An operator in welding gloves turns this knob to set the cut line of a gas cutting carriage, often while it runs. Distances are along the shaft from the middle of its pinion.
- Steel shaft, 8 mm, ending at 36 mm; a 3 mm cross pin, 14 mm long, passes it at 28 mm.
- A fixed bush ends at 20.5 mm; the knob must not rub on it.
- A brass gas fitting comes close: its nearest corner lies 41 mm along the shaft and 32 mm off its axis. Fingers have to pass.
- Torque up to 0.6 N m.
- Warm, dusty surroundings.
- 3,000 a year.

Finger room decides the shape. A 50 mm rim needs only 0.6 N m / 25 mm = 24 N at the edge, easy in a glove. Set low on the shaft, though, it would leave 7 mm beside the gas fitting. I lift the rim on a long hub, to between 57 and 67 mm, where it stays about 17 mm from the fitting.

The knob is cast in A380. It is hollow from below, with a top 3 mm thick and a rim about 4 mm, so the metal stays even and both the hollow and the hub's core draw out one way. Sixteen shallow flutes round the rim give grip.

The hub is about 15 mm across and starts at 21 mm, 0.5 mm clear of the bush. Its bore is reamed to 8 mm, 16 mm deep, which takes the whole shaft end. A reamed 3 mm hole across it takes the pin.

The part in CadQuery (millimetres):

```python
"""Cross knob."""

import math
import cadquery as cq


def tan(degrees):
    return math.tan(math.radians(degrees))


SHAFT_D, CROSS_PIN = 8, 3
HOUSING_FACE = 15
GLAND_H = 5.5
FEED_PIN = 28
KNOB_START, KNOB_HUB, KNOB_RIM, KNOB_LAND, KNOB_FLUTES = HOUSING_FACE + GLAND_H + 0.5, 15, 10, 2.5, 16
CROSS_KNOB = (50, 67)


def boss(z, d, length, draft):
    """A round boss or core, d across at z."""
    return cq.Workplane(
        obj=cq.Solid.makeCone(d / 2, d / 2 - length * tan(draft), length, cq.Vector(0, 0, z))
    )


d, face = CROSS_KNOB
rim = face - KNOB_RIM

knob = (
    cq.Workplane("XY", origin=(0, 0, rim))
    .circle(d / 2)
    .extrude(KNOB_LAND)
    .union(boss(rim + KNOB_LAND, d, KNOB_RIM - KNOB_LAND, 3).faces(">Z").edges().fillet(2))
)

flute = boss(rim, 12, KNOB_RIM, -3).val()
flutes = (
    cq.Workplane("XY")
    .polarArray(d / 2 + 5.3, 180 / KNOB_FLUTES, 360, KNOB_FLUTES)
    .eachpoint(lambda loc: flute.moved(loc), useLocalCoordinates=True)
)
for cutter in flutes.vals():
    knob = knob.cut(cq.Workplane(obj=cutter))

knob = (
    knob.cut(boss(rim, d - 8, KNOB_RIM - 3, 4).faces(">Z").edges().fillet(2))
    .union(boss(KNOB_START, KNOB_HUB - 0.4, face - KNOB_START - 1, -1))
    .cut(boss(KNOB_START, SHAFT_D - 1, face - KNOB_START - 7, 1))
)

shaft_hole = (
    cq.Workplane("XZ", origin=(0, 0, KNOB_START))
    .polyline(
        [
            (0, -1.5),
            (SHAFT_D / 2, -1.5),
            (SHAFT_D / 2, 16),
            (0, 16 + SHAFT_D / 2 / tan(59)),
        ]
    )
    .close()
    .revolve(360, (0, 0, 0), (0, 1, 0))
)

# The reamed hole of a cross pin, along x.
cross_hole = (
    cq.Workplane("YZ", origin=(0, 0, FEED_PIN))
    .circle(CROSS_PIN / 2)
    .extrude(KNOB_HUB / 2 + 1, both=True)
)

result = knob.cut(shaft_hole).cut(cross_hole)
```
